Closes a grease-filled gear case and carries the motor above it. Datum: spindle axis at the case's joint face; z up (mm).
- Case: joint from x -43 to 87, up to y ±60.9; 0.5 gasket; M6 threads at (-33.5, ±37.5) and (80, ±31); 8 mm dowel sleeves stand 4 proud at (-33.5, -37.5) and (80, 31).
- Bearings: spindle (0, 0), 26 x 8 from z 0.5; countershaft (30.3, 29.1), 22 x 7 from z 11.5; motor shaft (23, 0), 35 x 11 from z 16.5, with a 24 x 5 oil seal below it and a 13.6 pinion passing through.
- All three are tight on their shafts; the cover must lift off them.
- Clutch round the countershaft: 38 across up to z 4.6, then its nut, 21 across, up to z 10.6.
- Motor housing: foot at z 30, 104 bore, M6 screws ±41.5 both ways from its axis. Cooling air leaves below it.
- Earth wire ends here.
- Splashes above; hot.
- 3,000 a year.

One A380 die casting holds all three bearings, so their spacing comes from machining and not from assembly. Their seats are bored 0.01 mm over size, so the cover slides off. A hot aluminium seat grows away from the motor bearing, whose ring could then creep, so a groove there takes an O-ring.

The underside is cored up to z 11.5, above the clutch's nut, with three ribs from the spindle's boss to the walls and 3.5 mm of metal over it.

On top, a low ring ends at z 23 and the motor stands on four lugs at z 30. The 7 mm between them lets the air out. Four tongues rise to z 33 and are turned to 104 mm, which centres the motor housing on its shaft bearing.

A notch in the ring drains splashes. The M4 earth thread is in a blind boss, so that grease stays in.

The model, in FreeCAD:

```python
"""Middle cover."""

import math
import FreeCAD as App
import Part
from FreeCAD import Vector

STOCK = 0.6  # on machined faces of castings
SLIDING = 0.01
PITCH = {3: 0.5, 4: 0.7, 5: 0.8, 6: 1, 8: 1.25, 10: 1.5, 12: 1.75}
MOTOR_GEAR, CLUTCH_GEAR = (1, 11, 0.4, 13.6), (1, 49, -0.4, 50.2)
COUNTER_GEAR, OUTPUT_GEAR = (1.5, 10, 0.4, 18.9), (1.5, 46, -0.4, 70.8)
MOTOR_X = 23
MOTOR = (MOTOR_X, 0)
GASKET = 0.5
CASE_TOP = [(-43, 22), (-39, 45), (MOTOR_X, 63.5), (63, 51.6), (87, 50.8)]  # corners of the plan at the joint
CASE_ROOM = [(-39, 18), (-21, 45.9), (MOTOR_X, 59.3), (63, 47.4), (73.5, 47)]
CASE_SCREWS = [(-33.5, -37.5), (80, 31), (-33.5, 37.5), (80, -31)]  # the first two pass dowel sleeves
FIRST_SPAN = MOTOR_GEAR[0] * (MOTOR_GEAR[1] + CLUTCH_GEAR[1]) / 2
SECOND_SPAN = COUNTER_GEAR[0] * (COUNTER_GEAR[1] + OUTPUT_GEAR[1]) / 2
COUNTER_X = (SECOND_SPAN**2 - FIRST_SPAN**2 + MOTOR_X**2) / (2 * MOTOR_X)
COUNTER = (COUNTER_X, math.sqrt(SECOND_SPAN**2 - COUNTER_X**2))
TOP_POCKET = 8.3
CLUTCH_BEARING_Z = 11.5
CLUTCH_POCKET = 7.3
LID_TOP, LID_RING, LID_WELL, LID_SEAT, MOTOR_Z = 16, 23, 15, 7.5, 30
OIL_SEAL_Z, MOTOR_BEARING_Z, PINION_HOLE = 11, 16.5, 16
CREEP_GROOVE = (37.5, MOTOR_BEARING_Z + 5.5, 2)  # diameter, z, width: its O-ring keeps the drive bearing from creeping when hot
REGISTER_D, REGISTER_H = 104, 3  # centres the motor housing on the drive bearing
DOWEL_DEPTH = 4
DOWEL_SLIDING = 8.03
EARTH_SCREW = (MOTOR_X + 44, 0, 22)
MOTOR_SCREWS = [(MOTOR_X + x, y) for x in (-41.5, 41.5) for y in (-41.5, 41.5)]

ORIGIN, Z_AXIS = Vector(0, 0, 0), Vector(0, 0, 1)


def slope(degrees):
    return math.tan(math.radians(degrees))


def peg(d, z0, z1, draft=0, at=((0, 0),), turn=0):
    """Round bosses or holes along z, d across at z0, that narrow by the draft toward z1.

    The turn, in degrees, moves the seam of their round faces.
    """
    h, start, way = abs(z1 - z0), Vector(0, 0, z0), Vector(0, 0, 1 if z1 > z0 else -1)
    if draft:
        solid = Part.makeCone(d / 2, d / 2 - h * slope(draft), h, start, way)
    else:
        solid = Part.makeCylinder(d / 2, h, start, way)
    if turn:
        solid = solid.rotated(ORIGIN, Z_AXIS, turn)
    return Part.makeCompound([solid.translated(Vector(x, y, 0)) for x, y in at])


def tapped(body, d, top, depth, at):
    """Blind threads down from top; the core hole is drilled three pitches deeper."""
    body = body.cut(peg(d, top, top - depth, at=at))
    return body.cut(peg(round(d - PITCH[d], 1), top, top - depth - 3 * PITCH[d], at=at))


def rectangle(x, y, dx, dy):
    """Corners of a rectangle about x, y, counterclockwise."""
    return [(x + i * dx / 2, y + j * dy / 2) for i, j in ((-1, -1), (1, -1), (1, 1), (-1, 1))]


def frame(x, y, z, dx, dy):
    """A rectangular wire about x, y."""
    points = rectangle(x, y, dx, dy)
    return Part.makePolygon([Vector(px, py, z) for px, py in points + points[:1]])


def rounded(points, radii, z, inset=0):
    """A wire through counterclockwise corners, each with its radius, then moved inward by the inset."""
    corners = [Vector(x, y, z) for x, y in points]
    arcs = []
    for i, (corner, r) in enumerate(zip(corners, radii)):
        before = (corner - corners[i - 1]).normalize()
        after = (corners[(i + 1) % len(corners)] - corner).normalize()
        r = math.copysign(r, before.cross(after).z)  # negative in a hollow corner
        n0, n1 = Z_AXIS.cross(before), Z_AXIS.cross(after)
        middle = (n0 + n1).normalize()
        centre = corner + middle * (r / middle.dot(n0))
        arcs.append([centre - n * (r - inset) for n in (n0, middle, n1)])
    edges = []
    for arc, following in zip(arcs, arcs[1:] + arcs[:1]):
        edges.append(Part.Arc(*arc).toShape())
        edges.append(Part.LineSegment(arc[2], following[0]).toShape())
    return Part.Wire(edges)


def drafted(points, radii, z0, z1, draft):
    """A prism with rounded corners that narrows by the draft toward z1."""
    top = rounded(points, radii, z1, (z1 - z0) * slope(draft))
    return Part.makeLoft([rounded(points, radii, z0), top], True, True)


def case_prism(half, z0, z1, draft):
    """A prism whose outline is symmetric about x, from its corners on +y."""
    points = [(x, -y) for x, y in half] + half[::-1]
    radii = [12, 9, 60, 30, 5]
    return drafted(points, radii + radii[::-1], z0, z1, draft)


def rear_cells(z0, z1):
    """The cored pockets beside the rear screws."""
    return Part.makeCompound([
        drafted(rectangle(80.3, y, 6, dy), [2] * 4, z0, z1, 3)
        for y, dy in ((-42, 10), (0, 48), (42, 10))
    ])


def on_diagonals(tool):
    """Four copies of a tool, turned about the motor's axis."""
    return Part.makeCompound([
        tool.rotated(ORIGIN, Z_AXIS, angle).translated(Vector(MOTOR_X, 0, 0))
        for angle in (45, 135, 225, 315)
    ])


def ring_lug():
    """An arched rise of the ring, with round ends and drafted sides."""
    r, half, rise = 56.6, 1.5, MOTOR_Z + STOCK - LID_RING
    top = half - rise * slope(3)
    profile = Part.makePolygon([
        Vector(r - half, 0, LID_RING),
        Vector(r + half, 0, LID_RING),
        Vector(r + top, 0, LID_RING + rise),
        Vector(r - top, 0, LID_RING + rise),
        Vector(r - half, 0, LID_RING),
    ])
    lug = Part.Face(profile).revolve(ORIGIN, Z_AXIS, 24).rotated(ORIGIN, Z_AXIS, -12)
    end = Part.makeCone(half, top, rise, Vector(r, 0, LID_RING), Z_AXIS, 180)
    lug = lug.fuse(end.rotated(ORIGIN, Z_AXIS, 12))
    lug = lug.fuse(end.rotated(Vector(r, 0, 0), Z_AXIS, 180).rotated(ORIGIN, Z_AXIS, -12))
    return lug.removeSplitter()


def lid_casting():
    foot, ceiling = GASKET - STOCK, LID_WELL - 3.5
    body = case_prism(CASE_TOP, foot, LID_TOP, 1.5)
    top = max(body.Faces, key=lambda face: face.CenterOfMass.z)
    body = body.makeFillet(1.5, top.Edges)

    # cored for the clutch, round the spindle's boss
    depth = ceiling - foot
    core = case_prism(CASE_ROOM, foot, ceiling, 3)
    core = core.cut(peg(34, foot, ceiling, -3))
    core = core.cut(peg(13.6, foot, ceiling, -3, [CASE_SCREWS[0], CASE_SCREWS[2]]))
    spread = 1.5 + depth * slope(3)
    profile = Part.makePolygon([
        Vector(12.5, -1.5, foot),
        Vector(12.5, 1.5, foot),
        Vector(12.5, spread, ceiling),
        Vector(12.5, -spread, ceiling),
        Vector(12.5, -1.5, foot),
    ])
    rib = Part.Face(profile).extrude(Vector(65, 0, 0))
    for angle in (105, 210, 315):  # ribs
        core = core.cut(rib.rotated(ORIGIN, Z_AXIS, angle))
    body = body.cut(core)
    body = body.cut(rear_cells(foot, ceiling))

    body = body.fuse(peg(117, LID_TOP - 2, LID_RING, 2, [MOTOR], turn=45))
    body = body.cut(peg(110, LID_RING, LID_WELL, 4, [MOTOR], turn=45))

    # the ring rises to each lug
    body = body.fuse(on_diagonals(ring_lug()))

    # four tongues form the motor's register
    tongue = drafted(
        rectangle(REGISTER_D / 2 - 1.5, 0, 5, 11), [1] * 4, LID_WELL, MOTOR_Z + REGISTER_H, 1.5
    )
    body = body.fuse(on_diagonals(tongue))
    back_x, back_top = REGISTER_D / 2 + 1.5, MOTOR_Z + STOCK
    narrowing = 2 * (back_top - LID_WELL) * slope(1.5)
    back = Part.makeLoft([
        frame(back_x, 0, LID_WELL, 6, 10.6),
        frame(back_x, 0, back_top, 6 - narrowing, 10.6 - narrowing),
    ], True, True)
    body = body.fuse(on_diagonals(back))

    # the motor stands on these, and its air leaves between them
    stand = peg(14, LID_WELL - 2, MOTOR_Z + STOCK, 1.5, [(math.hypot(41.5, 41.5), 0)], turn=180)
    body = body.fuse(on_diagonals(stand))
    body = body.cut(peg(4.9, MOTOR_Z + STOCK, LID_WELL, 1, MOTOR_SCREWS))
    body = body.fuse(peg(44, LID_WELL, MOTOR_BEARING_Z + 11, 2, [MOTOR]))
    body = body.fuse(peg(30, ceiling, OIL_SEAL_Z - 3, 3, [MOTOR]))

    body = body.fuse(peg(29, LID_WELL, CLUTCH_BEARING_Z + CLUTCH_POCKET + 3.7, 3, [COUNTER], turn=255))
    body = body.cut(peg(21.2, ceiling, CLUTCH_BEARING_Z + CLUTCH_POCKET - STOCK, 2, [COUNTER]))
    body = body.cut(peg(16, ceiling, CLUTCH_BEARING_Z + CLUTCH_POCKET + 1, 3, [COUNTER]))

    body = body.cut(peg(34.3, MOTOR_BEARING_Z + 11, MOTOR_BEARING_Z + STOCK, 2, [MOTOR]))
    body = body.cut(peg(29, MOTOR_BEARING_Z + 1, MOTOR_BEARING_Z - 1, 5, [MOTOR]))
    body = body.cut(peg(23.2, MOTOR_BEARING_Z, OIL_SEAL_Z + STOCK, 2, [MOTOR]))
    body = body.cut(peg(PINION_HOLE - 1, foot, OIL_SEAL_Z + 1, 2, [MOTOR]))

    # a blind boss keeps the grease in
    earth = [EARTH_SCREW[:2]]
    body = body.fuse(peg(9, LID_WELL, EARTH_SCREW[2], 3, earth))
    body = body.fuse(peg(8.5, LID_WELL - 3, EARTH_SCREW[2] - 12.7, 3, earth))
    body = body.cut(peg(3, EARTH_SCREW[2], EARTH_SCREW[2] - 9, 1.5, earth))

    # splash water drains here
    fall = LID_RING - LID_WELL
    drain = Part.makeLoft([
        frame(MOTOR_X, 59, LID_RING, 9, 14),
        frame(MOTOR_X, 59, LID_WELL, 9 - 2 * fall * slope(3), 14 - 2 * fall * slope(3)),
    ], True)
    body = body.cut(drain)

    body = body.cut(peg(25.2, foot, GASKET + TOP_POCKET - STOCK, 2))
    body = body.cut(peg(18, GASKET, ceiling, 2))
    body = body.cut(peg(6.2, LID_SEAT + 1, foot, 1.5, CASE_SCREWS))
    return body.cut(peg(10, LID_RING, LID_SEAT + STOCK, 1.5, CASE_SCREWS))


cover = lid_casting()
cover = cover.cut(Part.makeBox(170, 140, 5 + GASKET, Vector(25 - 170 / 2, -140 / 2, -5)))
cover = cover.cut(peg(26 + SLIDING, GASKET, GASKET + TOP_POCKET))
cover = cover.cut(peg(22 + SLIDING, CLUTCH_BEARING_Z, CLUTCH_BEARING_Z + CLUTCH_POCKET, at=[COUNTER]))

cover = cover.cut(peg(35 + SLIDING, MOTOR_BEARING_Z, MOTOR_BEARING_Z + 11, at=[MOTOR]))
cover = cover.cut(peg(CREEP_GROOVE[0], CREEP_GROOVE[1], sum(CREEP_GROOVE[1:]), at=[MOTOR]))
cover = cover.cut(peg(24, OIL_SEAL_Z, MOTOR_BEARING_Z, at=[MOTOR]))
cover = cover.cut(peg(PINION_HOLE, 0, OIL_SEAL_Z, at=[MOTOR]))
cover = cover.cut(
    peg(140, MOTOR_Z, MOTOR_Z + 5, at=[MOTOR]).cut(peg(REGISTER_D, MOTOR_Z, MOTOR_Z + 5, at=[MOTOR]))
)
cover = tapped(cover, 6, MOTOR_Z, 12, MOTOR_SCREWS)

cover = cover.cut(peg(6.6, 0, LID_TOP, at=CASE_SCREWS))
cover = cover.cut(peg(10.6, LID_SEAT, LID_RING, at=CASE_SCREWS))
cover = cover.cut(peg(DOWEL_SLIDING, 0, GASKET + DOWEL_DEPTH, at=CASE_SCREWS[:2]))
cover = tapped(cover, 4, EARTH_SCREW[2], 8, [EARTH_SCREW[:2]])

result = cover.removeSplitter()
Part.show(result)
```
